- Input piece of a harmonic reducer: it turns with the motor shaft and bends a thin ball bearing oval. Datum: front face of that bearing's inner race, z = 0, front positive.
- Inner race: 45.21 mm bore, 9 mm wide, round when free. It must be lifted 0.38 mm at two opposite lobes and drawn in as much between them.
- Bearing play is 0.02 mm; the fit outside the bearing uses 0.01 mm of it, and none may remain at the lobes.
- Ball cage: 50.1 mm bore, 56.8 mm outside, front at z = 0.2. It can drift forward and needs a stop.
- Motor shaft: 14 mm, 5 mm DIN 6885 key.
- Customer's fittings: four M3 threads on a 28 mm circle, the first 55° from the key.
- Up to 2.5 N m at 2,000 rpm, greased.
- The shop grinds only round and flat work.
- 6,000 a year.

The oval is built from four quarter arcs, 21.7 mm in radius at the lobes and 23.5 mm between them. Together they are as long as the 45.22 mm circle, so the race bends but does not stretch. That circle is 0.01 mm over the race's bore, which presses it on and uses up the remaining play.

No ball rolls on the cam itself, so plain C45 will do, unhardened. It is turned from a sawn slug. An oval cannot be ground here, so it is finish milled in one holding with the bore, and the two share a centre. The keyway is broached.

A 47.6 mm shoulder stops the race at z = 0 and stands 0.8 mm proud even at the lobes. In front of it a 1 mm flange, 53 mm across, overlaps the cage by 1.45 mm and keeps it in. A 23 mm hub brings the length to 13 mm. At 2.5 N m the key pushes with about 360 N, only some 13 MPa on the keyway's side.

CAD program (OpenSCAD, mm):

```openscad
// Cam. The keyway lies on +x, along the short axis of the oval.
//
// z = 0 is the cam's rear face, 7.5 mm behind the front face of the inner race, and +z is to the front.
// RACE_Z, CAM_Z and FLANGE_Z count from a face of the reducer 24 mm behind the cam.

$fn = 96;

EDGE = 0.5;  // lead-in chamfer
SMALL_EDGE = 0.3;
FINE_EDGE = 0.2;  // also at the mouths of holes
SCREW_D = 3;
WAVE = 0.38;  // the lobes lift the thin barrel round the bearing by this
BARREL_PRESS = 0.01;  // on diameter; the thin barrel round the bearing is this much tight on the outer race
RACE_BORE = 45.21;  // 3E809KAT2
RACE_WIDTH = 9;
RACE_Z = 22.5;
RACE_PLAY = 0.02;  // on diameter, as sold; it takes up the fits of cam and barrel, so that the balls bear only at the lobes
CAM_Z = 24;
CAM_LENGTH = 13;
CAM_PRESS = 0.01;  // on diameter, tight in the inner race
CAM_SHOULDER_D = 47.6;
FLANGE_D = 53;
FLANGE_Z = 32;
FLANGE_THICK = 1;
HUB_D = 23;
SHAFT_BORE = 14;  // H7, for a 14 mm motor shaft
KEY_WIDTH = 5;  // DIN 6885 key, 5 x 5
KEY_DEPTH = 2.3;
CAM_CIRCLE_D = 28;
CAM_HOLES = 4;
CAM_HOLE_ANGLE = 55;  // from the keyway
CAM_SEAT = RACE_Z + RACE_WIDTH - CAM_Z;
CAM_FACE = FLANGE_Z + FLANGE_THICK - CAM_Z;
CAM_WAVE = WAVE + (RACE_PLAY - CAM_PRESS - BARREL_PRESS) / 2;  // the two fits lift the barrel, and the play lets it down
OVAL_BEND = CAM_WAVE / (sqrt(2) - 1);  // by this the radius is smaller at the lobes and larger between them
eps = 0.001;

function polar(radius, angle) = radius * [cos(angle), sin(angle)];

// The point at which the oval faces that way. The oval is four quarter arcs, as long in all as the circle, with its lobes on the y axis.
function on_oval(diameter, angle) =
    let (quarter = round(angle / 90), bend = quarter % 2 == 0 ? OVAL_BEND : -OVAL_BEND)
    polar(-bend * sqrt(2), 90 * quarter) + polar(diameter / 2 + bend, angle);

// The line that a circle takes on the cam, from the short axis on +x.
module oval(diameter) {
    polygon([for (k = [0 : $fn - 1]) on_oval(diameter, 360 * k / $fn)]);
}

// A hole from z = 0 up to the face at that height, chamfered at both mouths.
module hole(diameter, height, edge) {
    r = diameter / 2;
    rotate_extrude()
        polygon([
            [0, -eps], [r + edge + eps, -eps], [r, edge],
            [r, height - edge], [r + edge + eps, height + eps], [0, height + eps]
        ]);
}

bore = SHAFT_BORE / 2;
hub = HUB_D / 2;
flange = FLANGE_D / 2;
shoulder = CAM_SHOULDER_D / 2;
back = CAM_FACE - FLANGE_THICK;

// Shoulder, flange and hub, as a half section in (radius, z).
module outline() {
    polygon(concat(
        [
            [0, CAM_SEAT], [shoulder, CAM_SEAT], [shoulder, back],
            [flange - FINE_EDGE, back], [flange, back + FINE_EDGE],
            [flange, CAM_FACE - SMALL_EDGE], [flange - SMALL_EDGE, CAM_FACE]
        ],
        [for (k = [0 : 12]) [hub + EDGE, CAM_FACE + EDGE] + polar(EDGE, 270 - 90 * k / 12)],
        [[hub, CAM_LENGTH - EDGE], [hub - EDGE, CAM_LENGTH], [0, CAM_LENGTH]]
    ));
}

// The seat of the inner race, with its lead-in chamfer.
module lobes() {
    diameter = RACE_BORE + CAM_PRESS;
    hull() {
        linear_extrude(eps) oval(diameter - 2 * EDGE);
        translate([0, 0, EDGE])
            linear_extrude(CAM_SEAT - EDGE + eps) oval(diameter);
    }
}

difference() {
    union() {
        lobes();
        rotate_extrude() outline();
    }
    hole(SHAFT_BORE, CAM_LENGTH, EDGE);
    translate([0, -KEY_WIDTH / 2, -eps])
        cube([bore + KEY_DEPTH, KEY_WIDTH, CAM_LENGTH + 2 * eps]);
    for (k = [0 : CAM_HOLES - 1])
        translate(polar(CAM_CIRCLE_D / 2, CAM_HOLE_ANGLE + 360 * k / CAM_HOLES))
            hole(SCREW_D, CAM_FACE, FINE_EDGE);
}
```
